This gear sits on the turret motor of a welding robot and drives the big gear on the reducer's input.

Datum is the motor's mounting face. The shaft is 22 mm thick and 55 long, with an 8 mm key that stands 3 mm above it from 14 to 52. The mating gear has 75 teeth, module 2, 20° pressure angle, at a centre distance of 98 mm. Its teeth lie from 38 to 52. Motor and gear go in together through a 60 mm hole. Peak torque is 14 N m either way, speed up to 3000 rpm, in grease. The gear must not creep along the shaft, and it has to come off when a motor is changed. We build 400 robots a year, one of these in each.

A centre distance of 98 mm with 75 teeth of module 2 leaves 23 teeth for the pinion. Its tip diameter is 50 mm, so it passes the 60 mm hole. The teeth are 16 mm wide, 1 mm more than the mate's at each side, so small errors along the shaft don't matter.

At 14 N m the tooth force is 14 / 0.023 = 610 N, which bends the root at about 60 MPa. That is low, so wear decides: 16MnCr5, hobbed and case hardened, with the bore ground afterwards.

The hub brings the length to 33 mm. At 40 mm it is just under the 41 mm root diameter, so the hob runs out over it. An M6 set screw in the hub presses on the key and stops creep. The keyway runs right through, which lets it be broached. Above it 6.2 mm of steel remain under the teeth.

The part in build123d (millimetres):

```python
"""J1 pinion. z = 0 is its toothed end, 53 from the motor's mounting face; z runs towards the motor."""

import math
from typing import NamedTuple
from build123d import *

PITCH = {2.5: 0.45, 3: 0.5, 4: 0.7, 5: 0.8, 6: 1, 8: 1.25, 10: 1.5, 12: 1.75, 14: 2, 16: 2}
TAP_DRILL = {2.5: 2.05, 3: 2.5, 4: 3.3, 5: 4.2, 6: 5, 8: 6.8, 10: 8.5, 12: 10.2, 14: 12, 16: 14}
CENTRE = [(0, 0)]
PRESSURE_ANGLE, BACKLASH = 20, 0.05  # of all gears; the backlash in modules


class Holes(NamedTuple):
    """Holes at places on a face whose z points out of the metal. kind: drill, tap, ream, jig (reamed to its point in a jig), or spot (flat-bottomed); fine: a thread's pitch, if it isn't coarse."""
    name: str
    face: Plane
    at: list
    d: float
    depth: float
    kind: str = "drill"
    through: bool = False
    fine: float = 0


class Bore(NamedTuple):
    """Round, flat-bottomed recesses. fit: an H7 seat; cored: the hole that is there before; lead: the chamfer at the mouth."""
    name: str
    face: Plane
    at: list
    d: float
    depth: float
    fit: bool = False
    cored: float = 0
    lead: float = 0


class Pocket(NamedTuple):
    """A milled pocket, window or slot."""
    name: str
    face: Plane
    shape: list
    depth: float


class Flat(NamedTuple):
    """A pad or rim that is faced down to its plane. rim: its width, if the middle is open."""
    name: str
    face: Plane
    shape: list
    stock: float
    rim: float = 0


class Groove(NamedTuple):
    """A ring groove in a face, by its mean diameter."""
    name: str
    face: Plane
    d: float
    width: float
    depth: float


def up(z, x=0, y=0):
    return Plane((x, y, z), (1, 0, 0), (0, 0, 1))


def ahead(x, y=0, z=0):
    """A face that looks along +x; places on it are (y, z)."""
    return Plane((x, y, z), (0, 1, 0), (1, 0, 0))


def polar(r, angle, x=0, y=0):
    return x + r * math.cos(math.radians(angle)), y + r * math.sin(math.radians(angle))


def disc(d, x=0, y=0):
    return [(x, y, d / 2)]


def stepped(start, *lengths, edge=0.0):
    """One side of a turned outline from z = start: (diameter, to z) for each length; edge: the lead-in at both ends, negative in a bore."""
    side = [(d / 2, z) for (d, end), (_, begin) in zip(lengths, ((0, start), *lengths)) for z in (begin, end)]
    if edge:
        (r0, z0), (r1, z1) = side[0], side[-1]
        side = [(r0 - edge, z0), (r0, z0 + abs(edge)), *side[1:-1], (r1, z1 - abs(edge)), (r1 - edge, z1)]
    return side


def sleeve(start, outside, bore, edge=0.0, lead=0.0):
    """A turned outline from its outside and its bore, both as lengths (diameter, to z)."""
    return stepped(start, *outside, edge=edge) + stepped(start, *bore, edge=-lead)[::-1]


def wrap(shape, inset=0.0, least=0.3):
    """The arcs of a shape's outline, drawn in by inset: (centre x, centre y, r, heading in, turn), angles in degrees."""
    if len(shape) == 1:
        return [(*shape[0][:2], shape[0][2] - inset, 90, 360)]
    headings = [math.degrees(math.atan2(y1 - y0, x1 - x0) - math.asin((r1 - r0) / math.hypot(x1 - x0, y1 - y0)))
                for (x0, y0, r0), (x1, y1, r1) in zip(shape, shape[1:] + shape[:1])]
    arcs = []
    for (x, y, r), a, b in zip(shape, headings[-1:] + headings[:-1], headings):
        turn = (b - a) % 360 if r > 0 else -((a - b) % 360) if r < 0 else (b - a + 180) % 360 - 180
        left = r - inset if not inset else max(r - inset, least) if r > 0 else min(r - inset, -least)  # a corner stays round
        arcs.append((*polar(round(left - r + inset, 9) / math.cos(math.radians(turn / 2)), a + turn / 2 + 90, x, y), left, a, turn))
    return arcs


def on_arc(arc, part):
    x, y, r, heading, turn = arc
    return polar(r, heading + part * turn - 90, x, y)


class Servo(NamedTuple):
    """AC servo with brake and absolute encoder: flange face on z = 0, shaft along +z, its key or flat on +x."""
    sold_as: str
    grams: float
    frame: float
    flange: float
    spigot: float
    spigot_h: float
    bolt_circle: float
    bolt: float
    stator_end: float
    brake_end: float
    cap: float
    length: float
    shaft: float
    shaft_l: float
    key: float
    plugs: tuple


SERVO_130 = Servo("AC servo motor 130 frame, 220 V 1.5 kW, 4.8 N m, 3000 rpm", 7100, 130, 12, 110, 6, 145, 8, 92, 128, 78, 149, 22, 55, 8, (23, 12))
KEY_RISE = 3
KEY_ROOM = 0.3
GEAR_MODULE = 2
PINION_TEETH = 23
PINION_W = 16
PINION_L = 33
PINION = sleeve(0, [(GEAR_MODULE * (PINION_TEETH + 2), PINION_W), (40, PINION_L)], [(SERVO_130.shaft, PINION_L)], lead=0.5)
PINION_TAP = Holes("set screw thread", ahead(20, 0, 25), CENTRE, 6, 6.5, "tap", True)


def outline(shape, inset=0.0, z=0.0):
    arcs, edges = wrap(shape, inset), []
    if len(arcs) == 1:
        return Wire.make_circle(arcs[0][2], up(z, *arcs[0][:2]))
    for arc, after in zip(arcs, arcs[1:] + arcs[:1]):
        if arc[2]:
            edges.append(Edge.make_three_point_arc(*((*on_arc(arc, part), z) for part in (0, 0.5, 1))))
        edges.append(Edge.make_line((*on_arc(arc, 1), z), (*on_arc(after, 0), z)))
    return Wire(edges)


def sketch(shape, face=Plane.XY, inset=0.0):
    return face * Face(outline(shape, inset))


def turned(profile):
    """The sketch of a turned outline (radius, z)."""
    return Face(Wire.make_polygon([(r, 0, z) for r, z in profile]))


def spun(profile, face=Plane.XY):
    return face * Solid.revolve(turned(profile), 360, Axis.Z)


def crate(x0, x1, y0, y1, z0, z1):
    return Solid.make_box(x1 - x0, y1 - y0, z1 - z0, up(z0, x0, y0))


def drilled_depth(holes):
    return holes.depth + (0 if holes.through else {"drill": 0, "jig": 0, "spot": 0, "ream": 2, "tap": 3 * PITCH.get(holes.d, 1)}[holes.kind])


def cutters(feature):
    face = feature.face
    if isinstance(feature, Flat):
        return [Solid.extrude(sketch(feature.shape, face), face.z_dir * (feature.stock + 1))]
    if isinstance(feature, Pocket):
        return [Solid.extrude(sketch(feature.shape, face), face.z_dir * -feature.depth)]
    r, depth = feature.d / 2, feature.depth
    if isinstance(feature, Groove):
        return [spun([(r + a * feature.width / 2, z) for a, z in ((-1, 0), (1, 0), (1, -depth), (-1, -depth))], face)]
    if isinstance(feature, Bore):
        side = [(r + feature.lead, 0), (r, -feature.lead)] if feature.lead else [(r, 0)]
        side += [(r, -depth), (0, -depth)]
    elif feature.through or feature.kind == "spot":
        side = [(r, 0), (r, -depth), (0, -depth)]
    else:
        core, deep = {"drill": r, "jig": r, "ream": r - 0.1, "tap": TAP_DRILL.get(feature.d, 0) / 2}[feature.kind], drilled_depth(feature)
        side = [(r, 0), (r, -depth), *([(core, -depth), (core, -deep)] if core < r else []), (0, -deep - core * math.tan(math.radians(20)))]
    tool = spun([(0, 0), *side])
    return [face.location * Pos(*place) * tool for place in feature.at]


def tooth_side(m, teeth, backlash):
    """Radius and half angle of an involute tooth at its root, where the involute starts, in the middle and at its tip."""
    pitch, base = m * teeth / 2, m * teeth / 2 * math.cos(math.radians(PRESSURE_ANGLE))
    involute = lambda r: math.tan(a := math.acos(min(base / r, 1))) - a
    root, tip = pitch - 1.25 * m, pitch + m
    start = max(base, root + 0.2 * m)
    return [(r, math.degrees((math.pi * m / 2 - backlash) / 2 / pitch + involute(pitch) - involute(r))) for r in (root, start, (start + tip) / 2, tip)]


def gear(m, teeth, z=0.0, backlash=BACKLASH):
    """The sketch of a spur gear, with a tooth on +x."""
    side, edges = tooth_side(m, teeth, backlash * m), []
    for k in range(teeth):
        rise, fall = ([(*polar(r, 360 * k / teeth + way * a), z) for r, a in side] for way in (-1, 1))
        gap = [(*polar(side[0][0], a), z) for a in (360 * (k + 0.5) / teeth, 360 * (k + 1) / teeth - side[0][1])]
        edges += [Edge.make_line(*rise[:2]), Edge.make_three_point_arc(*rise[1:]), Edge.make_line(rise[-1], fall[-1]),
                  Edge.make_three_point_arc(*fall[:0:-1]), Edge.make_line(fall[1], fall[0]), Edge.make_three_point_arc(fall[0], *gap)]
    return Face(Wire(edges))


def machine(*features):
    """Takes faces, pockets, bores and holes out of the part that is being built."""
    add([cutter for feature in features for cutter in cutters(feature)], mode=Mode.SUBTRACT)


def keyway(shaft, key, z0, z1):
    return crate(0, shaft / 2 + KEY_RISE + KEY_ROOM, -key / 2, key / 2, z0, z1)


def bore_of(profile):
    """The hole through a turned outline that has one plain bore with its lead-ins."""
    return [(0, profile[-1][1]), (0, profile[-4][1]), *profile[-4:]]


with BuildPart() as pinion:
    extrude(gear(GEAR_MODULE, PINION_TEETH), amount=PINION_W)
    extrude(sketch(disc(2 * PINION_TAP.face.origin.X), up(PINION_W)), amount=PINION_L - PINION_W)
    revolve(turned(bore_of(PINION)), Axis.Z, mode=Mode.SUBTRACT)
    add(keyway(SERVO_130.shaft, SERVO_130.key, 0, PINION_L), mode=Mode.SUBTRACT)
    machine(PINION_TAP)

result = pinion.part
```
